Stacks of cloth slide from a spreading table onto a moving bristle bed. A fixed plate bridges the gap and closes the suction tub below.

Datum: the machine's infeed edge and the bed surface.
- A steel bar 50 mm wide runs along the infeed edge, its top 6 mm below the surface. It has eleven tapped M8 holes, 190 mm apart and 25 mm in.
- The plate fits between side plates 2,120 mm apart. Rubber seals lie under its side edges.
- The bristles come upright at 300 mm, and the plate must end just before that.
- Suction presses on it with up to 20 kPa.
- Cloth and film must slide over it without snagging or staining, for two shifts a day.

Cloth rubs here all day, and paint would wear through and then rust. So the plate is bare 304 stainless, laser-cut from 6 mm sheet, which brings it level with the bed.

It is 292 mm long and stops 8 mm short of the upright bristles. The bar holds the first 50 mm, and the other 242 mm overhang. Suction then gives 0.02 x 242² / 2 = 586 N mm per mm of width, or 98 MPa at the bar's edge, below half the usual yield strength. The free edge sinks about 2 mm if nothing below helps. I accept that, because a rib underneath would meet the bristles.

The eleven M8 screws are countersunk, so no head stands in the cloth's way. A width of 2,119.4 mm leaves 0.3 mm at each side.

The laser leaves the top edges at the infeed and at the bristles square, and cloth or film would catch there. So both are ground to a radius of 1 mm along their whole length after cutting, and polished smooth.

The part in OpenSCAD (millimetres):

```openscad
// Entry plate. x = 0 is the infeed edge, y = 0 the middle of the bed and z = 0 the floor; the bed surface is at z = 800.

$fn = 96;

BED_Z = 800;
CLEARANCE = 9;         // M8
HEAD = 2.24 * 8;       // M8 countersunk
TUB_Y = 1060;
BED_PLATE = 6;
IDLER_X = 300;
ENTRY_END = IDLER_X - 8;
WALL_BAR_X = 25;
SCREW_PITCH = 190;
SCREW_COUNT = 11;
EDGE_R = 1;
eps = 0.01;

function row(middle, pitch, count) =
    [for (k = [0 : count - 1]) middle + (k - (count - 1) / 2) * pitch];

// The plate's section in x and z, from its underside.
module section() {
    hull() {
        square([ENTRY_END, BED_PLATE - EDGE_R]);
        // the top edges that the cloth crosses
        for (x = [EDGE_R, ENTRY_END - EDGE_R])
            translate([x, BED_PLATE - EDGE_R]) circle(r = EDGE_R);
    }
}

// A countersunk clearance hole, down from the seat of the head.
module screw_hole() {
    rotate_extrude()
        polygon([
            [0, eps],
            [HEAD / 2, eps],
            [HEAD / 2, 0],
            [CLEARANCE / 2, -(HEAD - CLEARANCE) / 2],
            [CLEARANCE / 2, -BED_PLATE - 0.5],
            [0, -BED_PLATE - 0.5]
        ]);
}

difference() {
    translate([0, 0, BED_Z - BED_PLATE])
        rotate([90, 0, 0])
            linear_extrude(height = 2 * (TUB_Y - 0.3), center = true)
                section();

    for (y = row(0, SCREW_PITCH, SCREW_COUNT))
        translate([WALL_BAR_X, y, BED_Z]) screw_hole();
}
```
